- Pushes a hardened 50-tooth ratchet wheel on by one tooth. A second one, on a fixed block, holds the wheel meanwhile.
- Datum: the wheel's axis, with x along the steep face of a tooth gap. That face runs from x = 31.2 to 34. The gap's other side is a ramp at 56 degrees to it, up to the next tooth's tip at (33.8, 3.85). Teeth are 3.4 mm thick.
- Pivot: a shoulder screw, 4 mm across and 5 long, at (34, 23.5).
- A coil spring, 2.6 mm across, presses toward the axis with about 1 N at y = 13.
- The carrier's wall stands at x = 40.5. The pawl must swing out 5 degrees to pass a tooth.
- A fixed stop, cut to suit, meets the outer flank near the tip after each step.
- Load on the steep face: 16 N at most.
- Needed: 240 a year.

A straight finger from the pivot down into the gap would run into the next tooth's tip. The finger therefore leans at 52 degrees, close to the ramp's 56, and clears that tip by 0.2 mm. It is 1.8 mm wide with a 0.9 mm round end.

The load's line passes 1.1 mm inside the pivot, so the tooth's push cannot throw the pawl out, and a light spring is enough to seat it. Bending at the finger's root is 16 x cos 52° x 4.5 / 2.6 = 17 MPa. Wear decides the material: 420 stainless, milled, hardened to 50 HRC and tumbled.

At 4.8 mm thick it covers the teeth and keeps 0.2 mm of end play on the shoulder. The hole is 4.1. A blind seat, 3 mm across and 2 deep, keeps the spring in place.

The outer side is straight at x = 38, which leaves 2.5 mm to the wall for the swing.

CAD program (CadQuery, mm):

```python
"""Pawl."""

from math import acos, atan2, cos, degrees, radians, sin, tan
import cadquery as cq

PLACES = 50
STEP = 360 / PLACES
TOOTH_TIP_R = 34
TOOTH_ROOT_R = 31.2
TOOTH_LAND = 0.7
PAWL_X = 34
PAWL_Y = 23.5
PAWL_T = 4.8
PAWL_HUB_R = 4
PAWL_HOLE = 4.1
PAWL_TIP_R, PAWL_LEAN, PAWL_THROAT_X, PAWL_THROAT_R = 0.9, 52, 35, 2  # its finger leans nearly as the ramp of a tooth
PAWL_SPRING_Y = 13
PAWL_SEAT_D = 3
PAWL_SEAT_DEPTH = 2
PAWL_PLAY = 0.1


def polar(r, angle):
    return cq.Vector(r * cos(radians(angle)), r * sin(radians(angle)))


def seated(r):
    """Centre of a circle that touches the steep face and the ramp of a tooth gap."""
    return cq.Vector(TOOTH_ROOT_R + r / tan(radians(GAP_ANGLE / 2)), r)


RAMP = (polar(TOOTH_TIP_R, STEP - TOOTH_LAND) - cq.Vector(TOOTH_ROOT_R, 0)).normalized()
GAP_ANGLE = degrees(acos(RAMP.x))
PAWL_TIP = seated(PAWL_TIP_R) + RAMP * PAWL_PLAY  # where the fixed stop has pinched it against the ramp
PAWL_CHEEK = PAWL_TIP + polar(PAWL_TIP_R, PAWL_LEAN - 90)  # where its front flank begins


def touch(point, r, side):
    """Where a line from point touches a circle round the origin."""
    return polar(r, degrees(atan2(point.y, point.x) + side * acos(r / point.Length)))


def pawl_body():
    """Its origin is its pivot."""
    pivot = cq.Vector(PAWL_X, PAWL_Y)
    tip, cheek = PAWL_TIP - pivot, PAWL_CHEEK - pivot
    heel = tip + polar(PAWL_TIP_R, PAWL_LEAN + 90)
    elbow = cheek + polar((PAWL_HUB_R - cheek.x) / cos(radians(PAWL_LEAN)), PAWL_LEAN)
    throat = heel + polar((PAWL_THROAT_X - PAWL_X - heel.x) / cos(radians(PAWL_LEAN)), PAWL_LEAN)
    back = touch(throat, PAWL_HUB_R, -1)
    nose = tip + polar(PAWL_TIP_R, PAWL_LEAN + 180)
    return (
        cq.Workplane("XY")
        .moveTo(cheek.x, cheek.y)
        .lineTo(elbow.x, elbow.y)
        .lineTo(PAWL_HUB_R, 0)
        .threePointArc((0, PAWL_HUB_R), (back.x, back.y))
        .lineTo(throat.x, throat.y)
        .lineTo(heel.x, heel.y)
        .threePointArc((nose.x, nose.y), (cheek.x, cheek.y))
        .close()
        .extrude(PAWL_T)
        .edges("|Z")
        .edges(
            cq.selectors.NearestToPointSelector((elbow.x, elbow.y, PAWL_T / 2))
            + cq.selectors.NearestToPointSelector((throat.x, throat.y, PAWL_T / 2))
        )
        .fillet(PAWL_THROAT_R)
    )


spring_seat = (
    cq.Workplane("YZ", origin=(PAWL_HUB_R, PAWL_SPRING_Y - PAWL_Y, PAWL_T / 2))
    .circle(PAWL_SEAT_D / 2)
    .extrude(-PAWL_SEAT_DEPTH)
)

pawl = (
    pawl_body()
    .faces(">Z")
    .workplane(origin=(0, 0, 0))
    .hole(PAWL_HOLE)
    .cut(spring_seat)
)

result = pawl
```
